Route a nitrogen supply of 10 L/min, at 0.1 bar, from a front connection to a distribution tube on top of a furnace head. Datum: the middle of the distribution tube's axis; x to the right, y to the rear, z up, mm.

- The distribution tube lies along y, 4.76 outside, with a 3 mm hole on its right side at the datum.
- The connection is a weld socket, 4.85 bore and 5 deep, facing rearward. Its axis is at x 127, z 0, and its mouth at y −172.
- In between stand a lifting lug, from x 34 to 42 and y −12 to 12, and an upright exhaust pipe 50 across, centred at x 67, y 0. Both pass through this height.
- Another 4.76 tube lies below, with its axis at z −7.

The line is welded at both ends, with argon inside. It stands in room air, and 100 are needed yearly.

A straight run to the right would hit the lug and the exhaust pipe, so the line goes round their front. It leaves the distribution tube to x 25, turns forward to y −60, crosses to x 127 and turns forward again into the socket. That passes the lug with 6.6 mm to spare and the pipe with more than 15 mm.

All of it stays at one height, which keeps it 2.2 mm clear of the tube below and makes the part flat, easy to bend and to check.

The tube is 316L, 4.76 × 0.7 mm, to suit the socket and to weld to a tube of the same size. Its three bends share a 12.7 mm radius, so a CNC bender makes them with one tool, and at least 11 mm of straight is left beside each for the clamp. The inner end is coped to sit on the distribution tube round its 3 mm hole.

The part in build123d (millimetres):

```python
"""Vent purge line. The brief's datum lies at z 323 here."""

from build123d import *

PURGE_D, PURGE_WALL = 4.76, 0.7  # 3/16 inch tube: shield nitrogen
BEND_R = 12.7
SOCKET_GLAND_L = 43
GLAND_SOCKET = 5
OUTER_Z = 323
TEE_TRIM = 1.2
PURGE_JOG = 25
PURGE_CROSS = -60
PURGE_X = 127
PURGE_END = -215
PURGE_TUBE_END = PURGE_END + SOCKET_GLAND_L - GLAND_SOCKET


def purge_start(z):
    return [(TEE_TRIM, 0, z), (PURGE_JOG, 0, z), (PURGE_JOG, PURGE_CROSS, z), (PURGE_X, PURGE_CROSS, z)]


VENT_PURGE_PATH = [*purge_start(OUTER_Z), (PURGE_X, PURGE_TUBE_END, OUTER_Z)]


def tube(path, d, wall, radius=BEND_R):
    with BuildPart() as bent:
        with BuildLine() as middle:
            FilletPolyline(*path, radius=radius)
        with BuildSketch(Plane(path[0], z_dir=Vector(path[1]) - Vector(path[0]))):
            Circle(d / 2)
            Circle(d / 2 - wall, mode=Mode.SUBTRACT)
        sweep(path=middle.wire())
    return bent.part


path = VENT_PURGE_PATH

with BuildPart() as line:
    add(tube(path, PURGE_D, PURGE_WALL))
    with Locations(Pos(Z=path[0][2]) * Rot(X=90)):
        Hole(PURGE_D / 2, PURGE_D)  # coped to the distribution tube

result = line.part
```
